- Fixed cutting edge of bypass pruning shears: holds a green stem of up to 20 mm while the moving blade passes.
- Datum: pivot axis, cutting plane z = 0; x toward the hand, y toward the palm (mm).
- It lies on an aluminium hook at z = 2.8, over an 11 mm spigot on the pivot.
- A lip 1.5 high backs it from x = -58 to -20, along the arc through (-70.3, 3.4), (-51.2, -11.5), (-9.5, -14.5).
- Two 2 mm rivets with 90° heads, 3.9 across, at (-47.6, -9.4) and (-27.3, -11.3).
- The moving blade slides on the side z < 0; shut, its point is at (-70.5, 6.3). Pivot play can part the points by 0.12.
- The other lever's shoulder strikes it on opening at -98°, 14 from the pivot.
- Stem load: 1,500 N, 40 from the pivot, on a 20 mm stem; 2,260 N, 26.5 from it, on a 10 mm one. Sap and rain. 50,000 a year.

The stem must not slide forward, so the edge is hollow, with a radius of about 52 mm. An upright land of 0.5 mm and a 60 degree bevel behind it make an edge that is stout enough to hold the wood.

C45 is blanked, hardened to 52 HRC, ground to 2.8 mm and chrome plated. From 15 mm out, the running face leans toward the moving blade and reaches 0.15 mm at the point. That exceeds the 0.12 mm of play, so the edges keep touching.

A sap groove 12 mm wide, with its floor 0.4 mm above the cutting plane, leaves a 2 mm land along the edge. Less surface rubs and sticks.

The 11.06 mm bore fits the spigot, and the back follows the lip, so the stem's load does not rest on the rivets. Their heads sink 0.5 mm, below the groove's floor. A small lug on the heel meets the opening shoulder.

CAD program (CadQuery, mm):

```python
"""Counter blade. Drawn with its set, by which the shut jaws are sprung apart at the point."""

from math import acos, atan, cos, degrees, radians, sin, tan
import cadquery as cq

STEEL = 2.8  # blade and counter blade as ground
OPENING, STOP_ANGLE, STOP_R = 40, -58, 14  # the shoulder that ends the opening
STEP_ANGLE = STOP_ANGLE - OPENING
BLADE_TIP = (-70.5, 6.3)
ANVIL_EDGE = [(-10.8, 12.3, 10), (-20.2, -2.7, 12), (-50, -3.2), (-71.4, 8.8, 0.5)]
ANVIL_BACK = [(-70.3, 3.4, 12), (-51.2, -11.5), (-9.5, -14.5, 20)]
ANVIL_BEVEL, ANVIL_LAND, HEEL_R, LUG_R = 60, 0.5, 13.5, 15.5
SET, SET_FROM = 0.15, -15  # the counter blade's jaw leans toward the blade, so that the edges press where they cross
SET_ANGLE = degrees(atan(SET / (SET_FROM - BLADE_TIP[0])))
SAP_LAND, SAP_W, SAP_DEPTH, SAP_TO = 2, 12, 0.4, -21  # a sap groove leaves only a land along the edge to rub
RIVETS = [(-47.6, -9.4), (-27.3, -11.3)]
RIVET_D = 2.1
RIVET_HEAD, RIVET_BELOW = 3.9, SAP_DEPTH + 0.1  # its 90 degree head lies under the sap groove's floor
BLADE_BORE = 11.06  # in both blades


def polar(radius, angle, centre=(0, 0)):
    return (centre[0] + radius * cos(radians(angle)), centre[1] + radius * sin(radians(angle)))


def profile(points):
    """The face inside an outline."""
    ring = [*points, points[0]]
    edges = []
    for k, (a, b) in enumerate(zip(ring, ring[1:])):
        if len(b) == 2:
            edges.append(cq.Edge.makeThreePointArc(cq.Vector(*a[:2]), cq.Vector(*b), cq.Vector(*ring[k + 2][:2])))
        elif len(a) == 3:
            edges.append(cq.Edge.makeLine(cq.Vector(*a[:2]), cq.Vector(*b[:2])))
    face = cq.Face.makeFromWires(cq.Wire.assembleEdges(edges))
    for x, y, radius in (p for p in points if len(p) == 3 and p[2]):
        corner = min(face.Vertices(), key=lambda v: (v.Center() - cq.Vector(x, y)).Length)
        face = face.fillet2D(radius, [corner])
    return face


def anvil_outline():
    """The counter blade, with the step on its heel that ends the opening."""
    return profile([*ANVIL_EDGE, *ANVIL_BACK, (*polar(LUG_R, STEP_ANGLE), 0.3), (*polar(HEEL_R, STEP_ANGLE), 0.3),
                    polar(HEEL_R, STOP_ANGLE), (HEEL_R, 0, 0), polar(STOP_R, 45), (1, 14.5, 0)])


def anvil_gap():
    """The room in front of the counter blade's edge."""
    return profile([(*ANVIL_EDGE[0][:2], 0), *ANVIL_EDGE[1:-1], (*ANVIL_EDGE[-1][:2], 0), (-40, 30, 0)])


def sap_groove():
    """Its outline, which follows the edge from the throat out past the point."""
    edge = cq.Edge.makeThreePointArc(*[cq.Vector(*point[:2]) for point in ANVIL_EDGE[1:]])
    centre = edge.arcCenter().toTuple()[:2]
    inner = edge.radius() + SAP_LAND
    outer = inner + SAP_W
    middle = inner + SAP_W / 2
    start, end = [-degrees(acos((x - centre[0]) / middle)) for x in (SAP_TO, BLADE_TIP[0] - SAP_W)]
    return (
        cq.Workplane("XY", origin=(0, 0, SAP_DEPTH))
        .moveTo(*polar(inner, start, centre))
        .threePointArc(polar(inner, -90, centre), polar(inner, end, centre))
        .tangentArcPoint(polar(outer, end, centre), relative=False)
        .threePointArc(polar(outer, -90, centre), polar(outer, start, centre))
        .tangentArcPoint(polar(inner, start, centre), relative=False)
        .close()
    )


blank = cq.Workplane(
    obj=cq.Solid.extrudeLinear(anvil_outline(), cq.Vector(0, 0, STEEL + 2 * SET))
).translate((0, 0, -2 * SET))

# the running face: flat on the heel, leaning along the jaw
running_face = (
    cq.Workplane("XZ")
    .polyline([(20, 0), (SET_FROM, 0), polar(-60, SET_ANGLE, (SET_FROM, 0)), (-75, -1), (20, -1)])
    .close()
    .extrude(20, both=True)
)

# bevel
gap = anvil_gap().outerWire()
gap_top = gap.offset2D(STEEL * tan(radians(90 - ANVIL_BEVEL)), "intersection")[0]
bevel = cq.Workplane(
    obj=cq.Solid.makeLoft([gap, gap_top.translate(cq.Vector(0, 0, STEEL))])
).translate((0, 0, ANVIL_LAND))

result = (
    blank
    .cut(running_face)
    .cut(sap_groove().extrude(-STEEL))
    .cut(bevel)
    .copyWorkplane(cq.Workplane("YX"))  # drilled upward from the running face
    .hole(BLADE_BORE)
    .pushPoints([(y, x) for x, y in RIVETS])
    .cskHole(RIVET_D, RIVET_HEAD + 2 * RIVET_BELOW, 90)
)
```
